Each finger of a small robot gripper hangs on a crank and on a pair of guide links, which set its angle as it opens. The two links of a pair lie face to face, one on each side of the frame and finger.

- Pivots 31 mm apart.
- Frame and finger: eyes with 5.6 mm holes, 5 mm thick, in one plane.
- One M3 x 20 screw with a lock nut runs through both links at each pivot. The nut is tightened fully, yet the joint must turn freely.
- The link passes over the flat faces of frame and finger without rubbing.
- A pair carries up to about 13 N along its length, at the servo's stall with the fingers wide open.
- Two pairs a gripper: 40,000 links a year, running dry.

Nothing here is heavily loaded: 13 N shared by two bars of 7 x 3 mm is about 0.3 MPa. The pivots set the shape.

Each end has a sleeve 5.4 mm across that reaches 2.6 mm into the eye. The sleeves of two facing links meet inside it, 5.2 mm in all against 5 mm of eye. The nut can therefore be tightened on plastic that bears on plastic, but not to the 1 N m or so of an M3 joint in steel: its 1.7 kN would put some 170 MPa on the 10 mm² where the chamfered sleeves meet, and PA6 yields at 40 to 80 MPa. Tighten to 0.1 N m above the lock nut's own drag. That gives about 170 N and 17 MPa; the sleeves shorten by some 0.06 mm, and about 0.14 mm of the 0.2 mm end play remains. Half a sleeve on each link also means one shape serves both faces.

The eyes are 9.4 mm across and 4.6 mm thick. The 3 mm bar sits at the middle of that height, so it stands 0.8 mm back from the eye's inner face and does not rub.

PA6 runs dry on the neighbouring eyes. The mould parts through the middle of the bar, and both hole pins stand on the core, which keeps the 31 mm pitch true.

CAD program (build123d, mm):

```python
"""Guide link. Two face each other, and their sleeves meet inside the frame and the finger."""

from build123d import *

M3_HOLE = 3.2
FINGER_T = 5
PIVOT_PLAY = 0.2
SLEEVE_D = 5.4
HALF_SLEEVE = (FINGER_T + PIVOT_PLAY) / 2
GUIDE = 31
EYE_R = 4.7
EYE_T = 4.6
BAR_W = 7
BAR_T = 3
TOP = (Align.CENTER, Align.CENTER, Align.MAX)


def sleeve(length):
    """Hangs under an eye, and reaches halfway through the frame or the finger"""
    with BuildPart() as part:
        Cylinder(SLEEVE_D / 2, length, align=TOP)
        chamfer(part.edges().group_by(Axis.Z)[0], 0.3)
    return part.part


with BuildPart() as link:
    with Locations((GUIDE / 2, 0, EYE_T / 2)):
        Box(GUIDE, BAR_W, BAR_T)
    fillet(link.edges().filter_by(Axis.X), 0.6)
    with Locations((0, 0, EYE_T / 2), (GUIDE, 0, EYE_T / 2)):
        Cylinder(EYE_R, EYE_T)
    fillet([e for e in link.edges().filter_by(GeomType.CIRCLE) if e.radius == EYE_R and abs(e.center().Z - EYE_T / 2) > BAR_T / 2 + 0.1], 0.5)
    with Locations((0, 0), (GUIDE, 0)):
        add(sleeve(HALF_SLEEVE))
        Hole(M3_HOLE / 2)

result = link.part
```
